- One end of a bonnet's gas strut turns on a shoulder screw. This part gives the screw its thread and holds the strut clear of the sheet metal.
- Screw: shoulder 10 mm in diameter and 10 mm long, then an M8 end 13 mm long, whose first 2.8 mm is a relief without thread.
- Strut: 300 N, eye 19 mm across, 9.5 mm thick and centred on the shoulder, body 18 mm in diameter. The body needs at least 5 mm to the sheet.
- Mounting face: flat steel, 3 or 6 mm thick, with a 9 mm hole on the screw's axis and at least 18 mm of metal around that axis.
- Outdoors, opened daily.
- Two per machine, 1,000 a year.

A plain round boss with a through thread is enough, turned from S235 bar, drilled and tapped on the bar, and parted off. It is welded to the sheet around its foot.

The length follows from the strut. Its body reaches 9 mm from the centre plane, and the shoulder covers 5 mm of that. A 12 mm boss therefore leaves 12 + 5 − 9 = 8 mm to the sheet. It also takes in 12 of the 13 mm beyond the screw's shoulder, and the last millimetre runs into the hole behind. Less the 2.8 mm relief, 9.2 mm of thread engages, which is more than the screw's diameter.

The diameter is 20 mm, which gives the strut's 19 mm eye a full face to turn against and leaves 8 mm of the mounting face around it for the weld. The shoulder itself seats only on the 1 mm ring between the thread and its own edge, so the thread's mouth is deburred and no more. At the foot the strut's 300 N acts on a 17 mm lever, 5.1 N·m, or about 7 MPa.

The part in build123d (millimetres):

```python
"""Strut boss."""

from build123d import *

STRUT_BOSS = (20, 12)
BASE = (Align.CENTER, Align.CENTER, Align.MIN)
CUT = Mode.SUBTRACT


def rod(d, a, b, mode=Mode.ADD):
    way = Vector(b) - Vector(a)
    add(Solid.make_cylinder(d / 2, way.length, Plane(origin=a, z_dir=way)), mode=mode)


def holes(d, points, z0=-1, z1=30):
    for x, y in points:
        rod(d, (x, y, z0), (x, y, z1), CUT)


with BuildPart() as piece:
    Cylinder(STRUT_BOSS[0] / 2, STRUT_BOSS[1], align=BASE)
    holes(8, [(0, 0)])

result = piece.part
```
